The jack's pump handle comes in two pieces so that it packs into an 850 mm carton. This is the lower one.

It stands on the floor of a socket 32.5 mm wide and 61 mm deep; measure from that floor. An M10 screw enters the socket at 13 mm, with its tip 14.5 mm from the axis. It must keep the handle in, yet let it turn twice round. A drive bush, 24.6 mm across and 16 mm long, is welded into the bottom end.

The upper piece enters the top with a spigot 24.7 mm across and 80 mm long. On it, an 8 mm sprung button sits 40 mm from the spigot's lower end and is pressed with the thumb. A foam sleeve 520 mm long, with a 30 mm bore, goes over this piece.

The mechanic pushes with up to 500 N, 1,148 mm above the floor. 2,000 a year.

A plain tube of 32 mm outside and 25 mm bore suits socket, bush and spigot, and grips the foam sleeve. The most bending is at the socket's mouth: 500 N × 1,087 mm on 2,019 mm³ is 269 MPa, so I choose S355.

The tube is 700 mm long. That holds 61 mm in the socket, the 520 mm sleeve and 77 mm of spigot, and fits the carton.

For the screw I turn a groove 12 mm wide, down to 28.4 mm. The tip runs round in it, so the handle twists freely but can't be pulled out. Only 1.7 mm of wall remains, but deep in the socket most of the bending has gone; about 190 MPa is left at the groove's upper edge.

The button's hole is 8.2 mm, 37 mm from the top end. A shallow seat 14 mm wide round it lets the thumb press the button through the wall.

The tube is powder coated after the bush is welded in.

The model, in CadQuery:

```python
"""Lower handle."""

import cadquery as cq

JOINT_L = 26
SCREW_Z = 40
SCREW_SEAT = 26.5
SCREW_L = 12
HANDLE_FROM = JOINT_L + 1
HANDLE_D = 32
HANDLE_BORE = 25
LOWER_L = 700
BUTTON_Z = 690
BUTTON_D = 8
THUMB_SEAT_D = 14  # lets a thumb press the button through the wall
THUMB_SEAT_DEPTH = 0.5

screw = SCREW_Z - HANDLE_FROM

tube = (
    cq.Workplane("XY")
    .circle(HANDLE_D / 2)
    .extrude(LOWER_L)
    .edges("%CIRCLE")
    .chamfer(0.5)
    .faces(">Z")
    .workplane(origin=(0, 0, LOWER_L))
    .hole(HANDLE_BORE)
)

# for the handle screw's tip
groove = (
    cq.Workplane("XY", origin=(0, 0, screw - 6))
    .circle(HANDLE_D)
    .circle(SCREW_SEAT - SCREW_L - 0.3)
    .extrude(12)
)
tube = tube.cut(groove)

# button hole, through one wall only, with its conical thumb seat
seat = cq.Workplane("YZ", origin=(HANDLE_D / 2 - THUMB_SEAT_DEPTH, 0, BUTTON_Z - HANDLE_FROM))
tube = (
    tube.copyWorkplane(seat)
    .cskHole(BUTTON_D + 0.2, THUMB_SEAT_D, 118, depth=6 - THUMB_SEAT_DEPTH)
    .cut(seat.circle(THUMB_SEAT_D / 2).extrude(2 * THUMB_SEAT_DEPTH))
)

result = tube
```
